A solenoid's armature runs in oil, and this tube keeps that oil from the dry coil outside. It joins the fixed pole to the end plug. Both joints are permanent and must hold 105 bar.

Measure from the tube's pole end. The pole's 19.26 mm spigot fills the first 12 mm. The armature, 19.14 mm in diameter and 21 mm long, rests with its face at 14.5 mm and moves up to the pole, so it always runs across the joint with the end plug. The plug's shoulder is at 19 mm, and its pilot, 20.5 mm in diameter, reaches 1 mm back into the tube. Pole, armature and plug are magnetic, and flux has to cross the gap between pole and armature.

The coil slides over the outside with a 22.5 mm bore and must come off by hand. Oil is mineral, at -20 to 70 °C. Quantity: 40,000 a year, two in each valve.

A magnetic tube would carry flux round the working gap and weaken the pull. The tube is therefore 304 stainless, which is non-magnetic and welds well to the parts at both ends.

The outside is 22 mm, which leaves the coil 0.25 mm all round. The bore is 19.3 mm, 0.08 mm per side over the armature. That makes the wall 1.35 mm, and at 105 bar its hoop stress is 10.5 × 20.65 / 2.7 = 80 MPa, about 2.5 times below yield. A 0.8 mm wall would bring the coil closer but raise the stress to 132 MPa.

It is turned from hollow bar. The armature crosses the joint with the end plug, where any step would catch it, so the bore is left undersize and finished after these two are welded. A register 1 mm deep and 20.54 mm in diameter centres the plug's pilot for that weld. The pole's spigot needs no register, as it fits the finished bore.

The model, in build123d:

```python
"""Core tube."""

from build123d import *

TUBE_D = 22
TUBE_BORE = 19.3
TUBE_L = 19
PILOT_D = 20.5
PILOT_L = 1
PILOT_PLAY = 0.04
UP = (Align.CENTER, Align.CENTER, Align.MIN)


def ring(outside, bore, length):
    with BuildPart() as part:
        Cylinder(outside / 2, length, align=UP)
        Hole(bore / 2)
    return part.part


with BuildPart() as tube:
    add(ring(TUBE_D, TUBE_BORE, TUBE_L))
    with Locations((0, 0, TUBE_L)):  # register for the end plug's pilot
        Hole((PILOT_D + PILOT_PLAY) / 2, PILOT_L)

result = tube.part
```
